Please design the diagonal that stops a children's picnic table from swaying lengthwise. There is one at each end, 4,000 a year.

The datum is the corner where the inboard face of the end frame's bearer, extended upward, meets the underside of the top. The bearer occupies 270 to 356 mm below that corner. It has two pairs of 3 mm pilots, one on each side of its middle, so that it serves at either end. The diagonal uses one pair, 304 mm down, 20 mm apart across the table. The top board has a matching pair, 304 mm along from the corner. All are 30 mm deep. On the board, the space to either side of the pair's centre line is limited: 25 mm to the board's edge and 24.5 mm to a groove.

A push of 200 N on the end of the table puts about 260 N along each diagonal, as a push in one and a pull in the other. Children's legs are close by, so screw heads must not stand out. Rain reaches it.

Equal distances down and along make this a 45-degree brace, with the same mitre at both ends. It is pine, 48 mm wide to fill the strip between board edge and groove, and 35 deep. The long face measures 481 mm. Each mitre is then 49.5 mm long and lies wholly on the bearer.

The screws go in square to the mitres, so they enter the side grain of the neighbour and draw the joint shut. Two sit side by side, 10 mm off the centre line, 36 mm from the tip along the mitre. That makes each hole 36 mm long. A 60 mm screw holds 30 of it, enters its pilot by 30, and has its head sunk 6 mm, measured along the hole. The long face slopes across the hole, so the nearest edge of the 9 mm head is only 1 mm inside it; the head still does not stand out.

260 N is little for this section; the joints decide its size. The ends are sawn, and a bushed pocket-hole jig guides the drill through the sloping face.

The model, in CadQuery:

```python
"""Brace. Lies along x with its long face on z = 0; the screws go square through the mitres."""

from math import radians, sqrt, tan
import cadquery as cq

FRAME_T, FRAME_R = 35, 5
SEAT_BATTEN_H = 48
BRACE_W = SEAT_BATTEN_H
BRACE_H = FRAME_T
BRACE_RISE = 340
BRACE_L = BRACE_RISE * sqrt(2)
SCREW_HEAD_D = 9
SCREW_HOLE = 5
COUNTERBORE_D, DRILL_ANGLE = 10, 118  # the head beds into the cone that the drill leaves
SCREW_GRIP = 30
SCREW_SEAT = SCREW_GRIP - (SCREW_HEAD_D - SCREW_HOLE) / 2 + (COUNTERBORE_D - SCREW_HOLE) / 2 / tan(radians(DRILL_ANGLE / 2))
BRACE_SCREW_AT, BRACE_SCREWS = 36, [-10, 10]  # from the tip along the mitre, and from the centre line
SIDES = (-1, 1)
BRACE_MITRES = [cq.Plane(origin=(s * BRACE_L / 2, 0, 0), xDir=(-s, 0, -1), normal=(-s, 0, 1)) for s in SIDES]
BRACE_HOLES = [(BRACE_SCREW_AT, y) for y in BRACE_SCREWS]


def screw_holes(body, mitre):
    seat = cq.Workplane(mitre).workplane(offset=SCREW_SEAT)
    return (
        body.copyWorkplane(seat)
        .pushPoints(BRACE_HOLES)
        .circle(COUNTERBORE_D / 2)
        .cutBlind(BRACE_H)
        .pushPoints(BRACE_HOLES)
        .cskHole(SCREW_HOLE, COUNTERBORE_D, DRILL_ANGLE)
    )


mitred = (
    cq.Workplane("XZ")
    .polyline([
        (-BRACE_L / 2, 0),
        (BRACE_L / 2, 0),
        (BRACE_L / 2 - BRACE_H, -BRACE_H),
        (-BRACE_L / 2 + BRACE_H, -BRACE_H),
    ])
    .close()
    .extrude(BRACE_W, both=True)
)

brace = (
    cq.Workplane("XY", origin=(0, 0, -BRACE_H))
    .box(BRACE_L, BRACE_W, BRACE_H, centered=(True, True, False))
    .edges("|X")
    .fillet(FRAME_R)
    .intersect(mitred)
)
for mitre in BRACE_MITRES:
    brace = screw_holes(brace, mitre)

result = brace
```
